Users lift a 16 kg bench instrument by this part, which also bridges the step between its wide upper housing and its narrower base. Dimensions are in mm, x from the left, y from the front, z from the bench.

The base's 3.5 mm walls end at z = 55, with their outer faces at x = 24.6 and 555.4 and y = 24.6. Behind y = 330 the base rises and meets the housing itself. Six posts with M4 threads end at z = 55, at (39, 100), (39, 300), (200, 39), (385, 39), (541, 110) and (541, 285).

The housing's lower edge lies at z = 72.5. It spans x = 0 to 580 and ends at y = 344, but between x = 24 and 556 it runs on to y = 391, over the risen base; its front is at y = 0, and at y = -9 from x = 114 on. M3 threads face down from it at (135, -1), (400, -1), (566, 20) and (566, 320).

Mains parts are inside. Make 1,000 a year.

Lifting puts 16 x 9.81 = 157 N on this part, so it is an angle section: a 3.5 mm flange at z = 55 and an outer wall that rises to the housing. At left and right the flange stands about 24 mm out from the base, which gives the fingers their hold.

Inward, the flange reaches 5.7 mm past the base's outer face and so covers its 3.5 mm wall. Six lobes carry it on over the posts, which take 157 / 6 = 26 N each if they share evenly. The back is open, because the base rises there.

The housing's screws come from below through 13 mm bosses. Their heads sit deep inside, away from the fingers, on 3 mm of plastic.

The outer half of the top edge stops 1 mm short of the housing. This groove hides small mismatches between the two mouldings.

It is moulded in ABS V0, flame-retardant because of the mains parts, with walls drafted 2 to 2.5°.

The part in build123d (millimetres):

```python
"""Rim."""

import math
from functools import cache
from build123d import *

ADD, CUT = Mode.ADD, Mode.SUBTRACT
sin, cos, tan = (lambda a, f=f: f(math.radians(a)) for f in (math.sin, math.cos, math.tan))
WALL, DRAFT, END_DRAFT, EDGE_R = 3.5, 2, 2.5, 4
SHUT_OFF = 4  # lean of the faces where a mould's halves shut on each other
SEAM, REVEAL, RIM_Z = 72.5, 1, 55
MAIN_Y = (0, 344)
SHELF_X = (114, 580)
SHELF_Y = (-9, 344)
HUMP_X = (24, 556)
HUMP_Y = (218, 391)
BASE_Y = (24, 384)
UPSTAND_Y = 330
COVER_SCREWS = [(135, -1), (400, -1), (566, 20), (566, 320)]
RIM_POSTS = [(39, 100), (39, 300), (200, 39), (385, 39), (541, 110), (541, 285)]


def grown(span, by):
    return span[0] - by, span[1] + by


def about(centre, size):
    return centre - size / 2, centre + size / 2


def box_points(x, y, r=0):
    return [(x[0], y[0], r), (x[1], y[0], r), (x[1], y[1], r), (x[0], y[1], r)]


def prism(outline, z, draft=0, on=Plane.XY):
    """An outline drawn from z[0] to z[1]; draft narrows it on the way."""
    solid = Solid.extrude_taper(outline, (0, 0, abs(z[1] - z[0])), draft) if draft else Solid.extrude(outline, (0, 0, abs(z[1] - z[0])))
    return (solid if z[1] > z[0] else solid.mirror(Plane.XY)).moved(on.location * Pos(0, 0, z[0]))


def rounded(points, r=0):
    """A face through points; a third number, or r, rounds that corner."""
    ring = [(Vector(p[:2]), (*p, r)[2]) for p in points]
    if sum(a.cross(b).Z for (a, _), (b, _) in zip(ring, ring[1:] + ring[:1])) < 0:
        ring.reverse()
    turns = []
    for k, (p, radius) in enumerate(ring):
        a, b = ((ring[j % len(ring)][0] - p).normalized() for j in (k - 1, k + 1))
        half = a.get_angle(b) / 2
        turns.append([p + a * radius / tan(half), p + (a + b).normalized() * (radius / sin(half) - radius), p + b * radius / tan(half)] if radius else [p])
    edges = []
    for turn, following in zip(turns, turns[1:] + turns[:1]):
        edges += [Edge.make_three_point_arc(*turn)] if len(turn) == 3 else []
        edges += [Edge.make_line(turn[-1], following[0])] if (turn[-1] - following[0]).length > 1e-6 else []
    return Face(Wire(edges))


def brick(x, y, z, r=0, draft=0, on=Plane.XY):
    return prism(rounded(box_points(x, y, r)), z, draft, on)


def rod(at, d, z, draft=0, on=Plane.XY):
    high = abs(z[1] - z[0])
    plane = Plane((*at, z[0]), z_dir=(0, 0, z[1] - z[0]))
    return (Solid.make_cone(d / 2, d / 2 - high * tan(draft), high, plane) if draft else Solid.make_cylinder(d / 2, high, plane)).moved(on.location)


def bosses(points, d, z, draft=0, on=Plane.XY, mode=ADD):
    add([rod(at, d, z, draft, on) for at in points], mode=mode)


def holes(points, d, z, draft=0, on=Plane.XY):
    bosses(points, d, z, draft, on, CUT)


def slab(x, y, top, inset, way=1):
    """One block of the case: drafted walls from the seam to the side view's corners in top, which lie below the seam if way is -1; ends with rounded edges."""
    lean = lambda z: way * (z - SEAM) * tan(DRAFT)
    foot, (z0, r0), (z1, r1) = SEAM - way * 12, top[0], top[-1]
    side = rounded([(y[0] + lean(foot), foot), (y[0] + lean(z0), z0, r0), *top[1:-1], (y[1] - lean(z1), z1, r1), (y[1] - lean(foot), foot)])
    with BuildPart() as part:
        add(prism(Face(side.outer_wire().offset_2d(-inset)) if inset else side, grown(x, 5), on=Plane.YZ))
        for end, out in ((x[0] + inset, -1), (x[1] - inset, 1)):
            split(bisect_by=Plane((end, 0, SEAM), z_dir=(out * cos(END_DRAFT), 0, way * sin(END_DRAFT))), keep=Keep.BOTTOM)
        ends = [f for f in part.faces().filter_by(GeomType.PLANE) if abs(f.normal_at().X) > 0.9]
        fillet([e for f in ends for e in f.edges() if way * (e.center().Z - SEAM) > -6], EDGE_R - inset)
    return part.part


@cache
def rim_body(inset):
    with BuildPart() as body:
        add([slab(x, y, [(RIM_Z, 9), (RIM_Z, 9)], inset, -1) for x, y in (((0, 200), MAIN_Y), (SHELF_X, SHELF_Y))])
    return body.part


def rim_opening():
    """Round the base, and open at the back; lobes reach in over the posts."""
    back = brick(grown(HUMP_X, 1.5), (UPSTAND_Y - 2, HUMP_Y[1]), (SEAM + 1, RIM_Z), draft=SHUT_OFF)
    outline = brick(grown(HUMP_X, -6), (BASE_Y[0] + 6, UPSTAND_Y + 2), (SEAM + 1, RIM_Z), draft=1) + back
    lobes = [brick(about(x, 22), about(y, 22), (RIM_Z - 2, SEAM + 2), 7, 1) for x, y in RIM_POSTS]
    return outline.cut(*lobes)


with BuildPart() as rim:
    add(rim_body(0).split(Plane.XY.offset(SEAM - REVEAL), Keep.BOTTOM))
    add(rim_body(WALL / 2).split(Plane.XY.offset(SEAM), Keep.BOTTOM))
    add(rim_body(WALL), mode=CUT)
    add([rod(at, 13, (RIM_Z, SEAM), 1) & rim_body(WALL / 2) for at in COVER_SCREWS])
    add(rim_opening(), mode=CUT)
    holes(COVER_SCREWS, 7.5, (RIM_Z, SEAM - 3), 1)
    holes(COVER_SCREWS, 3.8, (SEAM - 3, SEAM))
    holes(RIM_POSTS, 5.5, (RIM_Z, RIM_Z + WALL))

result = rim.part
```
